At the end of each opening stroke of an air gripper, this cushion stops a piston that arrives at 60 mm/s and then presses with 245 N, at most 344 N, up to 60 times a minute in grease at -10 to 60 °C. It lies on top of the piston's 23 mm collar, around a 10 mm neck and under an 11.93 mm step, cut by two flats 10.4 mm apart, that begins 1.0 mm above that top and must hold it down; it meets the flat end of a 25 mm bore around a 12.6 mm hole. Under 245 N its top should stand 1.45 mm above the piston, it may never give more than 0.4 mm, and air arriving at its rim must still reach the hole while it is pressed; 1,500 a year.

A soft part with a lip and notches is best moulded, here in TPU of 90 Shore A. All its recesses face one way, so a simple mould parted at the flat face releases it.

The disc is 22.5 mm across and 1.5 thick. After the notches it bears on 228 mm², which makes 1.1 MPa at 245 N; the expected give of 0.05 mm has to be measured.

A lip with a 10.3 mm hole reaches under the step. It is 1.2 mm thick in a 1.0 mm gap, so the step's two round sides clamp it without glue. Above it the hole widens to 12.6 mm and clears the step. Six notches, 1.5 wide and 0.5 deep, carry air from rim to hole when the disc lies against the bore's end.

The model, in build123d:

```python
"""Bumper."""

from build123d import *

BUMPER_D, BUMPER_BORE, BUMPER_T = 22.5, 12.6, 1.5  # urethane of 90 Shore A
LIP_BORE, LIP_T = 10.3, 1.2  # the bumper's lip, squeezed under the step of the rack
NOTCHES, NOTCH_W, NOTCH_DEPTH = 6, 1.5, 0.5

with BuildPart() as bumper:
    with BuildSketch():
        Circle(BUMPER_D / 2)
    extrude(amount=BUMPER_T)
    with Locations((0, 0, BUMPER_T)):
        CounterBoreHole(LIP_BORE / 2, BUMPER_BORE / 2, BUMPER_T - LIP_T, BUMPER_T)
    # Notches let the closing air across the top of the bumper while it lies on the end of the bore
    with BuildSketch(Plane.XY.offset(BUMPER_T)):
        with PolarLocations(BUMPER_D / 2, NOTCHES, start_angle=180 / NOTCHES):
            Rectangle(BUMPER_D, NOTCH_W)
    extrude(amount=-NOTCH_DEPTH, mode=Mode.SUBTRACT)

result = bumper.part
```
